A belt axis has its motor under a plate and its pulley above. The belt pulls with 420 N at rest and up to 610 N at work, too much for the motor's shaft alone. Design the piece between motor and plate that takes this load. We need 600 a year.

Heights are from the plate's underside. The plate is 8 mm thick, with a 38.2 mm bore and four M4 threads on a 47.14 mm square. The motor is a NEMA 23: pilot 38.1 x 1.6 mm, shaft 8 mm, reaching 21 mm.

The pulley lies from 3.5 to 29, is 23 mm across, and has the belt's middle at 19.75. An 8 mm pin continues it upward to 35. One of its set screws, at height 7, faces square to the belt and needs a key. The belt leaves to one side, 21 mm wide over both runs. A cover lies at 36.

With the belt between two bearings, little of its pull reaches the motor's own bearings. I put a 688 bearing, 8 x 16 x 5 mm, on the shaft below the pulley and another on the pin above it. Their middles are 32 mm apart, and the upper one takes 60% of the pull, about 367 N.

The piece is milled from 6061. A square foot, 4 mm thick, is clamped between motor and plate, and a 38.1 mm spigot centres it in the plate's bore. Both bearing seats are one straight bore, made in one set-up with the spigot, so they line up.

A tunnel 28 mm wide and 27 mm high lets pulley and belt through. It leaves two posts, each 5 mm thick at most but 26 mm long in the direction of the pull. Together they have a section modulus of about 470 mm³, so 367 N at 29.5 mm gives 23 MPa. A 4.5 mm cross hole admits the key. Once the housing is in place the plate covers the key's way, so both set screws are tightened before motor and housing go into the plate.

The model, in CadQuery:

```python
"""Pulley housing. It lies between motor and plate, and holds a 688 bearing on each side of the pulley: they take the belt's 420 to 610 N off the motor.

z = 0 is the motor's face, 4 mm below the plate's underside; the belt runs along x.
"""

import cadquery as cq

CLEAR = {3: 3.4, 4: 4.5, 5: 5.5, 6: 6.6, 8: 9}
LEAD_IN = 0.5

DECK_T = 8
BELT_MID = 11.75
NEMA = 56.4
NEMA_PITCH = 47.14
NEMA_PILOT = 38.1
NEMA_BORE = 38.2
PULLEY_HUB = 7
PULLEY_FLANGE = 1
PULLEY_FACE = 16.5
PULLEY_W = PULLEY_FACE + 2 * PULLEY_FLANGE
PULLEY_FOOT = 4
PULLEY_ROOM = (28, 27)
PILOT_ROOM = 2
BEARINGS = {686: (6, 13, 5, 8.2), 688: (8, 16, 5, 10.6), 708: (8, 22, 7, 12.5)}  # bore, outside, width, inner ring
SEAT_PRESS = 0.01  # a small bearing's seat is so much under its ring

PULLEY_ROOM_Z = PILOT_ROOM + BEARINGS[688][2]  # from the motor's face to the floor of the tunnel
PULLEY_Z = PULLEY_FOOT + DECK_T + BELT_MID - PULLEY_W / 2 - PULLEY_HUB
PULLEY_HOUSING_H = PULLEY_ROOM_Z + PULLEY_ROOM[1] + BEARINGS[688][2]
PULLEY_SEAT = BEARINGS[688][1] - SEAT_PRESS

r = NEMA_PILOT / 2

room = (
    cq.Workplane("YZ", origin=(0, 0, PULLEY_ROOM_Z + PULLEY_ROOM[1] / 2))
    .rect(*PULLEY_ROOM)
    .extrude(r, both=True)
    .edges("|X")
    .fillet(4.1)
)

# for the key of the second set screw
key_hole = (
    cq.Workplane("XZ", origin=(0, 0, PULLEY_Z + PULLEY_HUB / 2))
    .circle(CLEAR[4] / 2)
    .extrude(r, both=True)
)

screw_holes = (
    cq.Workplane("XY")
    .rarray(NEMA_PITCH, NEMA_PITCH, 2, 2)
    .circle(CLEAR[4] / 2)
    .extrude(PULLEY_FOOT)
)

housing = (
    cq.Workplane("XY")
    .rect(NEMA, NEMA)
    .extrude(PULLEY_FOOT)
    .edges("|Z")
    .fillet(4)
    .union(cq.Workplane("XY").circle(r).extrude(PULLEY_HOUSING_H))
    .cut(cq.Workplane("XY").circle(NEMA_BORE / 2).extrude(PILOT_ROOM))
    # A bore for the bearings, with a lead-in.
    .cut(cq.Workplane("XY").circle(PULLEY_SEAT / 2).extrude(PULLEY_HOUSING_H))
    .faces(">Z")
    .edges(cq.selectors.RadiusNthSelector(0))
    .chamfer(LEAD_IN)
    .cut(room)
    .cut(key_hole)
    .cut(screw_holes)
)

result = housing
```
